A cage's side gate stands and turns on this part, which also holds the gate open or folded until a hand lifts it.

Positions are from the hinge axis:

- The gate's 17 mm pin points down from a 22 mm shoulder that rests on the part.
- A tooth on the gate, 8 mm thick and 27 to 38 mm from the axis, reaches 5 mm below the shoulder. It points forward when the gate is open. Folded, the gate has turned inward by 94° on one side of the cage and 88° on the other.
- To fix it to: a bracket face 14 mm outboard, ending 23 mm forward; a 5 mm tab beyond it, 7 mm above the frame; and a frame leg whose flat top starts about 40 mm inboard. The bracket's front face is 38 mm forward.
- To keep clear of: a 22 mm upright, its centre 30 mm behind the axis and 3 mm outboard.
- Loads: 700 N down; 100 N sideways on the gate, 640 mm out.
- Outdoors. 6,000 a year, half for each side.

Everything the gate needs lies in one plane, so a flat plate is enough, and turned over it serves the other side. It is laser cut from 6 mm S235, welded across bracket and leg, and galvanised. At 6 mm it passes 1 mm under the tab, close enough to weld.

An 18 mm hole takes the pin, and the rim around it carries the shoulder. A notch 9 mm wide, open to the front, gives the tooth 0.5 mm on each side, so the notch gives the open gate less than 1° of play either way. A push of 100 N at 640 mm puts 1.96 kN on the tooth: 35 MPa over 11 x 5 mm.

The inner rear corner is cut away along a line at 85°. While the gate swings, the tooth rides on the plate; past 85° it drops off this edge and is caught, which suits both folded angles. The front corners have a radius of 8 mm.

The model, in CadQuery:

```python
"""Catch plate."""

from math import cos, radians, sin
import cadquery as cq

tube_d = 22
side_x = 350
post_front = 268
plate_x = side_x + tube_d / 2  # inner face of the bracket
clamp_pitch = 30
hinge_skew = 6  # the clamps that join gate and upright point inward, so that the gates run 3 clear of the brackets
gate_x = side_x - clamp_pitch * sin(radians(hinge_skew))
hinge_y = post_front - clamp_pitch * cos(radians(hinge_skew))
catch_t, catch_hole, catch_hub, catch_back, catch_in, catch_corner = 6, 18, 25, 17, 50, 8
heel_t = 8
heel_play = 1
fold_catch = 85
bracket_t, bracket_bend = 5, 10
apron_y = 205  # inner face of the bracket's front flange
apron_start = apron_y + bracket_bend
catch_reach = hinge_y - apron_y + bracket_t


def catch_plate(t):
    """About the hinge of the left gate; the right one is turned over"""
    cheek, tab = gate_x - plate_x, apron_start - hinge_y
    plate = (
        cq.Workplane("XY")
        .polyline([(cheek, catch_back), (cheek, tab), (cheek - bracket_t, tab), (cheek - bracket_t, -catch_reach),
                   (catch_in, -catch_reach), (catch_in, catch_back)])
        .close()
        .moveTo(0, 0)
        .circle(catch_hole / 2)
        .extrude(t)
        .edges("|Z")
        .edges("<Y")
        .fillet(catch_corner)
    )
    for angle, width in ((0, heel_t + heel_play), (fold_catch, catch_in)):
        notch = (
            cq.Workplane("XY")
            .box(width, catch_in, t, centered=False)
            .translate((-(heel_t + heel_play) / 2, -catch_hub - catch_in, 0))
            .rotate((0, 0, 0), (0, 0, 1), angle)
        )
        plate = plate.cut(notch)
    return plate


result = catch_plate(catch_t)
```
